Four of these hold a light see-through shelf above the deck of a classroom robot; that makes 12,000 a year.

From the deck's top face, an M3 stud stands up 6 mm at each post's place. The shelf is 2 mm thick and is held from above by an M3 screw that reaches 4 mm below the shelf. Boards and sensors between deck and shelf need at least 45 mm clear height, and the robot's storage bay allows no more than 65 mm.

Each post has an accessory hole in the deck 7.5 mm from its axis; at the rear right post, one of a board's four holes is nearer still, at 5 mm. All these holes must stay usable with a 7 mm screw head. Pupils fit the posts themselves. They will also push the shelf sideways, with perhaps 20 N shared by the four, and pick the robot up by it. Dry rooms, much handling.

Pupils have to tighten the post, so it needs flats along its length. Drawn hexagon bar brings them ready-made: saw it to length, then drill and tap both ends. Brass C360 cuts clean M3 threads and needs no plating indoors.

I make it 50 mm long, 5 mm over the required clear height. The bar is 5 mm across flats, which leaves 1 mm of wall outside the M3 thread at the flats. Its corners reach 2.9 mm from the axis, clear of a screw head in the hole 7.5 mm away, which comes to within 4 mm. The board hole at the rear right post is not clear: a head there would come to within 1.5 mm of the axis, 1 mm inside the post's flat, and no thinner bar can cure that, as the stud alone is that big. The board itself has no room either: the front right post stands 4 mm inside the line of its two right-hand holes. So I have asked the deck's designer to move the board's four holes together by 10.5 mm to the left and 5 mm forward, before the deck is cut. A board up to 84 mm wide then passes between the left and right posts, on spacers that lift it over any screw heads beneath, and its own screw heads stay at least 6.8 mm from a post's axis. The post itself needs no change for this.

Both ends are alike, so it can't be fitted wrong way up. The threads are 10 mm deep, more than the 6 mm stud and the 4 mm of screw need. A side push of 5 N per post gives 5 x 50 = 250 N mm at the foot, about 22 MPa in the drilled hexagon.

The part in FreeCAD (millimetres):

```python
"""Post."""

import math

import FreeCAD as App
import Part
from FreeCAD import Vector

THREAD_PITCH = {2: 0.4, 3: 0.5, 4: 0.7}
POST_L = 50
HEX_AF = 5
POST_TAP = 10
FLIP = App.Rotation(Vector(1, 0, 0), 180)


def drilled_depth(d, thread):
    """The tap drill's full diameter runs two pitches past the thread."""
    return thread + 2 * THREAD_PITCH[d]


def tapped_hole(d, thread, drilled=None):
    """A tapped hole from z = 0 downward, with its countersink and the tap drill's point."""
    r, core, drilled = d / 2, (d - THREAD_PITCH[d]) / 2, drilled or drilled_depth(d, thread)
    points = [(0, 0), (0, -drilled - 0.6 * core), (core, -drilled), (core, -thread), (r, -thread), (r, -0.2), (r + 0.2, 0), (0, 0)]
    profile = Part.Face(Part.makePolygon([Vector(x, 0, z) for x, z in points]))
    return profile.revolve(Vector(0, 0, 0), Vector(0, 0, 1), 360)


length = POST_L
hole = tapped_hole(3, POST_TAP)

corner_r = HEX_AF / 2 / math.cos(math.pi / 6)
corners = [Vector(corner_r * math.cos(i * math.pi / 3), corner_r * math.sin(i * math.pi / 3), 0) for i in range(6)]
post = Part.Face(Part.makePolygon(corners + corners[:1])).extrude(Vector(0, 0, length))
for place in (App.Placement(Vector(0, 0, 0), FLIP), App.Placement(Vector(0, 0, length), App.Rotation())):
    post = post.cut(hole.transformed(place.toMatrix()))

result = post
Part.show(result)
```
